- Turns a robot's wrist drive through 90° at 1:1; it meshes with a second gear of the same size.
- Datum: the point where the two axes cross.
- It sits on a shaft, 30.01 mm across, whose end lies 37 mm from the datum. A ball bearing's inner ring begins at 52 mm, and the gear has to locate it. The bearing is a sealed 6906-2RS: its inner ring is about 35 mm across at the face, and the seal round it stands still.
- The shaft has a seat for a 5 × 12 mm key, centred at 44 mm.
- At one of the wrist's two corners, a smaller mitre pair turns inside this one about the same point. Its teeth end 31.8 mm from the datum, measured along the cone.
- Gear, shaft and bearings go in together through an 80 mm bore.
- Torque 27 N m peak at up to 3,000 rpm, reversing all day, in grease.
- 1,600 a year.

The 80 mm bore sets the size. Module 3.5 with 20 teeth gives 75 mm over the tips, which passes. A 12 mm face leaves the inner ends of the teeth 37.5 mm from the datum along the cone, so the smaller pair has 5.7 mm of room.

At the mean radius of 30.8 mm the peak torque gives 27 / 0.0308 = 880 N, or roughly 70 MPa at the tooth root. Strength is ample. Wear under constant reversing decides the material: 16MnCr5, case-hardened, and lapped together with its partner. Shims set the play to 0.1 mm.

The blank is turned, the straight teeth are milled and the keyway is broached. The 29.98 mm bore is pressed on with 0.03 mm of interference, which carries the torque; the key only backs it up. A 40 mm hub runs back to 52 mm and stands against the bearing. Its last 1 mm is turned down to 34 mm, because the inner ring is only about 35 mm across: a plain hub's end face, 39 mm across, would overlap the standing seal by 2 mm all round and could rub it. The keyway breaks through this step, which does no harm. The front is dished to 33 mm.

The part in FreeCAD (millimetres):

```python
"""Large bevel."""

import math
import FreeCAD as App
import Part
from FreeCAD import Vector

LEAD = 0.5
TIGHT = 0.02
QUILL_D = 30
QUILL_BEARINGS = (52, 79)
LARGE_BEVEL = (3.5, 20, 12)
BACKLASH = 0.1
KEY = 5
KEYWAY = 2.3
SHOULDER_D, SHOULDER = 34, 1  # the hub's stepped end: it bears on the bearing's inner ring and clears the seal


def spin(points):
    """Revolves a profile of (diameter, height) about Z."""
    spots = [Vector(d / 2, 0, z) for d, z in points]
    profile = Part.Face(Part.makePolygon(spots + spots[:1]))
    return profile.revolve(Vector(0, 0, 0), Vector(0, 0, 1), 360)


def keyway(bore, z0, z1, width=KEY):
    """The cutter for a keyway on the +X side of a bore."""
    top = bore / 2 + KEYWAY
    return Part.makeBox(top, width, z1 - z0 + 2, Vector(0, -width / 2, z0 - 1))


def hub_bore(d):
    """The bore of a hub that is warmed and pressed on."""
    return d - TIGHT


def bevel_point(bevel, height, scale=1.0):
    """(r, z) of a point on a mitre gear's back cone, so many modules above the pitch cone, and scaled toward the apex."""
    module, teeth, _ = bevel
    return tuple(scale * module * (teeth / 2 + side * height / math.sqrt(2)) for side in (1, -1))


def bevel_toe(bevel):
    return 1 - bevel[2] * math.sqrt(2) / (bevel[0] * bevel[1])


def bevel_gap(bevel):
    """Points (r, half width, z) on one flank of a tooth gap at the heel, from the root up: a spherical involute of 20 degrees."""
    module, teeth, _ = bevel
    base, points = math.asin(math.cos(math.radians(20)) / math.sqrt(2)), []

    def involute(cone):
        return math.acos(min(1, math.cos(cone) / math.cos(base))) / math.sin(base) - math.acos(min(1, math.tan(base) / math.tan(cone)))

    for height in (-1.2, -0.8, -0.45, 0, 0.45, 0.9, 1.3):
        r, z = bevel_point(bevel, height)
        half = (math.pi + BACKLASH / module) / teeth / 2 + involute(math.atan2(r, z)) - involute(math.pi / 4)
        ray = Vector(r * math.cos(half), r * math.sin(half), z)
        points.append(tuple(ray * (module * teeth / (ray.x + ray.z))))
    return points


def bevel_blank(bevel, bore, front, hub, end):
    toe = bevel_toe(bevel)
    cone = [(2 * r, z) for r, z in (bevel_point(bevel, -1.5, toe), bevel_point(bevel, 1, toe), bevel_point(bevel, 1), bevel_point(bevel, -2))]
    dish = [(cone[0][0] - 3, front), (cone[0][0] - 3, cone[0][1])]
    return spin([
        (hub_bore(bore), front),
        *dish,
        *cone,
        (hub, cone[-1][1]),
        (hub, end - SHOULDER - LEAD),
        (hub - 2 * LEAD, end - SHOULDER),
        (SHOULDER_D, end - SHOULDER),
        (SHOULDER_D, end),
        (bore + 2 * LEAD, end),
        (hub_bore(bore), end - LEAD),
    ])


def spline(points):
    curve = Part.BSplineCurve()
    curve.interpolate(points)
    return curve.toShape()


bevel = LARGE_BEVEL
bore = QUILL_D
blank = bevel_blank(bevel, bore, 33, 40, QUILL_BEARINGS[0])

sections = []
for scale in (bevel_toe(bevel) - 0.05, 1.05):
    left, right = ([Vector(r, side * w, z) * scale for r, w, z in bevel_gap(bevel)] for side in (1, -1))
    sections.append(Part.Wire([
        spline(left),
        Part.makeLine(left[-1], right[-1]),
        spline(right[::-1]),
        Part.makeLine(right[0], left[0]),
    ]))
gap = Part.makeLoft(sections, True, True)
gaps = [gap.rotated(Vector(0, 0, 0), Vector(0, 0, 1), 360 * k / bevel[1]) for k in range(bevel[1])]

gear = blank.cut(gaps)
gear = gear.cut(keyway(bore, 10, QUILL_BEARINGS[0]))

result = gear
Part.show(result)
```
